A robot's leg is moved by motors that each turn a ball screw. Two angular-contact bearings, 10 × 26 × 8, take the screw's thrust in an aluminium housing. This part locks them in. Datum: the front face of the front bearing.

- It may press on the outer ring only; the inner ring is 15 mm across.
- A 14.5 mm shoulder of the screw turns through it.
- From 2 mm behind the datum forward, the housing may be bored or threaded up to 28 mm wide. It ends 4.5 mm from the datum. A flat rubber ring, 22 mm inside and 33 outside, lies on that end, so nothing may stand proud.
- Thrust: up to 2,260 N forward.
- It must come out again for a bearing change.

Yearly need: 400, for ten in each robot.

The clamping has to take up the bearings' tolerances, which a snap ring can't do. A threaded ring can, so I turn one from 6061 and thread it M28 × 1.

It is 4.5 mm long and ends flush with the housing, where the rubber ring lies flat over both. The bore is 21 mm. That leaves a land from 21 to 26 mm on the outer ring, and keeps 3 mm clear of the inner ring and the screw's shoulder.

With chamfers at both ends, about 3.3 mm of thread carries. Taking half of the cylinder as metal, 2,260 / (π × 28 × 3.3 / 2) = 16 MPa of shear, so steel isn't needed.

A slot 3.5 mm wide and 1.5 mm deep, milled across the front face, takes the spanner. Medium threadlocker keeps the ring from working loose, and the spanner can still undo it for a bearing change.

The model, in CadQuery:

```python
"""Bearing retainer. M28 x 1; a pin spanner screws it down on the front bearing's outer ring. z points forward, and the brief's datum lies at z = -1.5."""

import cadquery as cq

LEAD_IN = 0.5
THRUST_AT = 1.5
THRUST_LIP = 21
RETAINER_T = 3
LOCK_THREAD = 28
LOCK_SLOT = (3.5, 1.5)

width, depth = LOCK_SLOT
result = (
    cq.Workplane("XY", origin=(0, 0, -THRUST_AT))
    .circle(LOCK_THREAD / 2)
    .extrude(THRUST_AT + RETAINER_T)
    .faces("<Z").edges().chamfer(0.7)
    .faces(">Z").edges().chamfer(LEAD_IN)
    .faces(">Z").workplane().hole(THRUST_LIP)
    .faces(">Z").workplane().rect(2 * LOCK_THREAD, width).cutBlind(-depth)
)
```
